A small servo motor drives its gear train through this pinion.

- Shaft: 1.5 mm, with a flat 0.15 mm deep that runs 1.85 mm back from the tip. The rotor must not take any axial press force.
- Mating wheel: acetal, 51 teeth, module 0.3, 20 degrees, profile shift -0.4, at 9.45 mm centres. Its teeth cover the last 1.15 mm of the shaft. The ratio is 4.25.
- Room: a hole of 5.0 mm round the shaft, closed 0.2 mm beyond the tip; the motor's nose is 2.5 mm behind the tip.
- Duty: 5.4 mN m at stall, 20,000 rpm free, greased.
- Quantity: 20,000 a year.

The ratio gives 12 teeth. Without correction so few would be undercut, so the profile is shifted by +0.4, which also matches the wheel. The tip diameter becomes 4.44 mm and passes the 5.0 mm hole.

The tooth force is 5.4 / 1.8 = 3 N, which free-cutting brass carries easily, and it hobs and broaches cleanly. A press fit is ruled out, so the bore copies the shaft's outline with 0.02 mm of play. The flat takes the torque and retaining compound keeps the pinion in place. It is 2 mm long, slightly more than the flat, so a cone at the foot of the bore clears the flat's end. About 0.8 mm of brass remains between bore and tooth root.

The part in build123d (millimetres):

```python
"""Motor pinion."""

import math
from build123d import *

STAGES = [(0.3, 12, 51, 0.4, 0.02), (0.3, 14, 50, 0.25, 0.02), (0.4, 15, 33, 0.35, 0.01), (0.4, 13, 39, 0.3, 0.01)]
PRESSURE_ANGLE = 20
EDGE = 0.15
MOTOR_PINION_H = 2
MOTOR_PINION_PLAY = 0.02
MOTOR_SHAFT_D = 1.5
MOTOR_FLAT = 0.15
ON_FLOOR = (Align.CENTER, Align.CENTER, Align.MIN)


def polar(radius, angle):
    return radius * math.cos(math.radians(angle)), radius * math.sin(math.radians(angle))


def pinion(stage):
    module, teeth, _, shift, backlash = STAGES[stage]
    return module, teeth, shift, backlash


def tip_d(module, teeth, shift, *_):
    return module * (teeth + 2 + 2 * shift)


def involute(module, teeth, shift, backlash, root_blend=0):
    """A spur gear's outline, with a tooth on +x."""
    pressure, pitch_r = math.radians(PRESSURE_ANGLE), module * teeth / 2
    base_r, tip_r = pitch_r * math.cos(pressure), tip_d(module, teeth, shift) / 2
    root_r = tip_r - 2.25 * module
    blend_top_r, blend_angle = math.sqrt(root_r * (root_r + 2 * root_blend)), math.degrees(math.asin(root_blend / (root_r + root_blend)))
    foot_r = max(base_r, blend_top_r)
    thickness = module * (math.pi / 2 + 2 * shift * math.tan(pressure)) - backlash

    def half(r):
        roll = math.acos(min(base_r / r, 1))
        return math.degrees(thickness / (2 * pitch_r) + math.tan(pressure) - pressure - math.tan(roll) + roll)

    step, flank = 360 / teeth, (foot_r, foot_r + 0.4 * (tip_r - foot_r), tip_r)
    half_root = half(foot_r) + blend_angle
    with BuildSketch() as outline:
        with BuildLine():
            for at in (k * step for k in range(teeth)):
                for side in (-1, 1):
                    if root_blend:
                        RadiusArc(polar(root_r, at + side * half_root), polar(blend_top_r, at + side * half(foot_r)), -side * root_blend)
                    if foot_r > blend_top_r:
                        Line(polar(blend_top_r, at + side * half(foot_r)), polar(foot_r, at + side * half(foot_r)))
                    ThreePointArc(*[polar(r, at + side * half(r)) for r in flank])
                ThreePointArc(*[polar(tip_r, at + side * half(tip_r)) for side in (-1, 0, 1)])
                ThreePointArc(*[polar(root_r, at + a) for a in (half_root, step / 2, step - half_root)])
        make_face()
    return outline.sketch


def motor_shaft(play=0.0):
    """The end of the motor's shaft with its flat, or the hole that takes it."""
    radius = (MOTOR_SHAFT_D + play) / 2
    with BuildSketch() as section:
        Circle(radius)
        with Locations((radius - MOTOR_FLAT, 0)):
            Rectangle(radius, 2 * radius, align=(Align.MIN, Align.CENTER), mode=Mode.SUBTRACT)
    return section.sketch


bore_r = (MOTOR_SHAFT_D + MOTOR_PINION_PLAY) / 2
with BuildPart() as gear:
    extrude(involute(*pinion(0)), amount=MOTOR_PINION_H)
    extrude(motor_shaft(MOTOR_PINION_PLAY), amount=MOTOR_PINION_H, mode=Mode.SUBTRACT)
    Cone(bore_r + EDGE, bore_r - MOTOR_FLAT - EDGE, MOTOR_FLAT + 2 * EDGE, align=ON_FLOOR, mode=Mode.SUBTRACT)

result = gear.part
```
